This part hangs an imaging sonar under a tilting bar.
- Bar: stainless tube, 22.2 mm outside, with an upright 5 mm hole through both walls. The bar's axis at that hole is the datum.
- Sonar: aluminium, 2 kg, a 100 mm cylinder at right angles to the bar, its axis 67 mm below. The plain cylinder runs from 34 mm ahead of the bar to 72 mm behind. The centre of mass is about 20 mm ahead.
- The sonar must not slip round the bar.
- Knocks on deck: 3 g, so 60 N at the sonar.
- It should come off with hand tools. Sea water to 500 m.
- Build rate: 12 a year.

Acetal does not corrode, and it is soft against the sonar's body. At this rate I mill it from plate.

A slit collar, 36 mm wide, grips the bar with one M5 screw. Friction alone might slip: 60 N at 70 mm is 4.2 Nm. So a 5 mm dowel passes through collar and bar. It presses on the plastic with 155 N, about 8 MPa at its shorter end. Its hole opens into the sonar's seat, so the sonar itself shuts the pin in. Pliers can't grip the pin there: it ends 0.1 mm under the seat, and drilled acetal can hold it tight. So a 3 mm hole runs on from the pin's upper end through the collar's top. With the sonar off, a punch drives the pin out downward.

The seat is a 50 mm radius along two tongues, 50 mm aft and 26 mm ahead. A hose band goes round each tongue and the sonar. The fore band sits 19 mm ahead, by the centre of mass. A 2 mm kerf between that tongue and the collar lets the band through.

CAD program (FreeCAD, mm):

```python
"""Sonar clamp. The origin is the brief's datum; Z runs along the bar, X aft and Y down to the sonar."""

from math import radians, sqrt, tan
import FreeCAD as App
import Part
from FreeCAD import Vector

SCREW_D, SCREW_CLEAR = 5, 5.5
TUBE_D = 22.225
TUBE_R = TUBE_D / 2
BAND_W = 10
KEY_D = 5
SEAT_Y = 17
CLAMP_BASE = 20
CLAMP_SCREW_X = 26
CLAMP_EAR = (32, 8)
TONGUE_Y = 11
TONGUE_END = 50
SLIT = 2
seat, collar, wide = 50, 20, 36  # seat radius, collar radius, width
SONAR_BAND = 19
FORE_TONGUE = 26
KERF_END = SONAR_BAND - BAND_W / 2 - 0.5
SONAR_PIN_L, SONAR_PIN_END = 32, SEAT_Y - 0.1  # keys the collar to the bar; the sonar shuts it in
SONAR_PUNCH_D = 3  # from the collar's top, for the punch that drives the pin out
CORNER_R = 3.3


def outline(points, z):
    """A face at height z through square corners (x, y) or (x, y, radius)."""
    corners = [Vector(p[0], p[1], z) for p in points]
    runs = []
    for i, p in enumerate(corners):
        if len(points[i]) == 2:
            runs.append([p])
            continue
        r = points[i][2]
        a = (corners[i - 1] - p).normalize()
        b = (corners[(i + 1) % len(corners)] - p).normalize()
        runs.append([p + a * r, p + (a + b) * (r - r / sqrt(2)), p + b * r])
    edges = []
    for run, after in zip(runs, runs[1:] + runs[:1]):
        if len(run) == 3:
            edges.append(Part.Arc(*run).toShape())
        edges.append(Part.LineSegment(run[-1], after[0]).toShape())
    return Part.Face(Part.Wire(edges))


def rod(d, start, way, length):
    return Part.makeCylinder(d / 2, length, Vector(*start), Vector(*way))


# A slit collar on the bar (Z), with a seat along X and a tongue for each band
clamp = outline([(-FORE_TONGUE, CLAMP_BASE), (-FORE_TONGUE, TONGUE_Y), (-collar, TONGUE_Y, CORNER_R),
                 (-collar, -collar, collar), (collar - 2, -collar, collar - 12), (collar - 2, -CLAMP_EAR[1], CORNER_R),
                 (CLAMP_EAR[0], -CLAMP_EAR[1]), (CLAMP_EAR[0], TONGUE_Y, CORNER_R),
                 (TONGUE_END, TONGUE_Y), (TONGUE_END, CLAMP_BASE)], -wide / 2).extrude(Vector(0, 0, wide))

# Kerf under the fore tongue
clamp = clamp.cut(Part.makeBox(FORE_TONGUE, SLIT, TONGUE_END,
                               Vector(-KERF_END - FORE_TONGUE, TONGUE_Y - SLIT, -TONGUE_END / 2))).removeSplitter()

# Bar, seat and slit
clamp = clamp.cut(rod(TUBE_D, (0, 0, wide), (0, 0, -1), 2 * wide))
clamp = clamp.cut(rod(2 * seat, (-TONGUE_END, SEAT_Y + seat, 0), (1, 0, 0), 3 * TONGUE_END))
clamp = clamp.cut(Part.makeBox(TONGUE_END, SLIT, 2 * wide, Vector(0, -SLIT / 2, -wide)))

# Clamp screw: clearance in the ear, thread in the base
clamp = clamp.cut(rod(SCREW_CLEAR, (CLAMP_SCREW_X, -CLAMP_EAR[1], 0), (0, 1, 0), CLAMP_EAR[1] - SLIT / 2))
clamp = clamp.cut(rod(SCREW_D, (CLAMP_SCREW_X, CLAMP_BASE, 0), (0, -1, 0), CLAMP_BASE - SLIT / 2))

# Pin hole with its drill point, and the punch hole
pin_depth = CLAMP_BASE - SONAR_PIN_END + SONAR_PIN_L
pin_hole = rod(KEY_D, (0, CLAMP_BASE, 0), (0, -1, 0), pin_depth)
drill_point = Part.makeCone(KEY_D / 2, 0, KEY_D / 2 / tan(radians(59)),
                            Vector(0, CLAMP_BASE - pin_depth, 0), Vector(0, -1, 0))
clamp = clamp.cut(pin_hole.fuse(drill_point))
clamp = clamp.cut(rod(SONAR_PUNCH_D, (0, CLAMP_BASE, 0), (0, -1, 0), CLAMP_BASE + collar + 1))

result = clamp
Part.show(result)
```
